- Base of a robot's body frame; 1,000 a year.
- Datum: robot centre, y rearward, heights from the floor. Top face at 381; a cabin with 10 kg rests on it.
- Four 20 x 20 posts stand on it at (±152, -89) and (±152, 110), with M5 in their ends. They bring about 100 N each, and up to 260 N when someone pushes the robot with 100 N, 1 m above the floor.
- It rests on M6 standoffs at (±150, -60) and (±150, 80).
- A door-drive bracket bears on an upright face at y = -105, M4 at x 136 and 158, 365 high. Its height must adjust by 1 mm each way.
- Front shell: bosses end at y = -105, x ±190, 361 high; M4 screws come from behind.
- Rear shell: seats at y = 195, x ±75, 361 high; M4 screws come from the rear.
- Side brackets: M4 from above at (±192, ±16).
- Cables pass at (-174, 80) and (178, -66) in 25 mm grommets.
- It must stay inside a round shell of radius 235.

Shells and door drive need upright faces below the floor's level, so I fold them from the plate itself: one 3 mm S235 sheet, laser cut, bent twice and powder coated.

The front flange is 56 mm deep and the rear one 30 mm. Both stiffen the plate across its width. Posts and standoffs stand about 30 mm apart, so each post bends the sheet with up to 260 x 30 = 7,800 N mm. A strip only 60 mm wide would see 7,800 / (60 x 3² / 6) = 87 MPa.

The plan is 404 mm wide, with the rear corners cut back at an angle to stay inside the round shell. The door drive's holes are upright slots, 6.5 x 4.5 mm, which give M4 screws 1 mm each way.

Where a nut could not be held during assembly, at the rear shell and the side brackets, 5.4 mm holes take self-clinching M4 nuts. The front shell's screws pass through 4.5 mm holes.

The part in CadQuery (millimetres):

```python
"""Floor plate."""

import cadquery as cq

HINGE_X = 147
BODY_STANDOFFS = [(x, y) for y in (-60, 80) for x in (-150, 150)]
GROMMET_D = 25
PLATE_T = 3
FRAME_FRONT, FRAME_REAR = -105, 195  # outer faces of the plates' flanges
PLATE_EDGE = [(202, FRAME_FRONT), (202, 70), (165, 135), (92, 180), (92, FRAME_REAR)]
FRONT_FLANGE_H, REAR_FLANGE_H = 56, 30
FLANGE_SCREW_H = 20
PIVOT_SCREW_H = 16
FRONT_SCREW_X, SHELL_SCREW_X = 190, 75
POST_X = 152
POST_Y = (-89, 110)
POSTS = [(x, y) for y in POST_Y for x in (-POST_X, POST_X)]
FLOOR_GROMMETS = [(-174, 80), (178, -66)]
FLANK_FOOT_X = 192
FLANK_FOOT_Y = 16
BRACKET_PITCH = 22
NUT_HOLE = {3: 4.2, 4: 5.4}  # for self-clinching nuts


def both_sides(points):
    """A closed outline from its right half."""
    return [*points, *[(-x, y) for x, y in reversed(points)]]


# The face toward the cabins lies on z = 0, and the flanges point away from them.
section = [
    (FRAME_FRONT, -FRONT_FLANGE_H),
    (FRAME_FRONT, 0),
    (FRAME_REAR, 0),
    (FRAME_REAR, -REAR_FLANGE_H),
    (FRAME_REAR - PLATE_T, -REAR_FLANGE_H),
    (FRAME_REAR - PLATE_T, -PLATE_T),
    (FRAME_FRONT + PLATE_T, -PLATE_T),
    (FRAME_FRONT + PLATE_T, -FRONT_FLANGE_H),
]
outline = (
    cq.Workplane("XY")
    .workplane(offset=-100)
    .polyline(both_sides(PLATE_EDGE))
    .close()
    .extrude(200)
)

# Sheet with an inside bend radius of one thickness, trimmed to its outline seen from above
floor = (
    cq.Workplane("YZ")
    .polyline(section)
    .close()
    .extrude(240, both=True)
    .edges("|X and >>Z[-2]")
    .fillet(PLATE_T)
    .edges("|X and >Z")
    .fillet(2 * PLATE_T)
    .intersect(outline)
)

# Holes in the plate
floor = floor.cut(
    cq.Workplane("XY")
    .pushPoints(POSTS)
    .circle(5.5 / 2)
    .pushPoints(FLOOR_GROMMETS)
    .circle(GROMMET_D / 2)
    .pushPoints(BODY_STANDOFFS)
    .circle(6.6 / 2)
    .pushPoints([(x, y) for x in (-FLANK_FOOT_X, FLANK_FOOT_X) for y in (-FLANK_FOOT_Y, FLANK_FOOT_Y)])
    .circle(NUT_HOLE[4] / 2)
    .extrude(-2 * PLATE_T)
)

# Front flange: upright slots for M4 screws, which set a height by 1 mm each way, and screw holes
drive = [(HINGE_X + s * BRACKET_PITCH / 2, -PIVOT_SCREW_H) for s in (-1, 1)]
floor = floor.cut(
    cq.Workplane("XZ", origin=(0, FRAME_FRONT, 0))
    .pushPoints(drive)
    .slot2D(6.5, 4.5, 90)
    .pushPoints([(s * FRONT_SCREW_X, -FLANGE_SCREW_H) for s in (-1, 1)])
    .circle(4.5 / 2)
    .extrude(-2 * PLATE_T)
)

# Rear flange
floor = floor.cut(
    cq.Workplane("XZ", origin=(0, FRAME_REAR, 0))
    .pushPoints([(s * SHELL_SCREW_X, -FLANGE_SCREW_H) for s in (-1, 1)])
    .circle(NUT_HOLE[4] / 2)
    .extrude(2 * PLATE_T)
)

result = floor
```
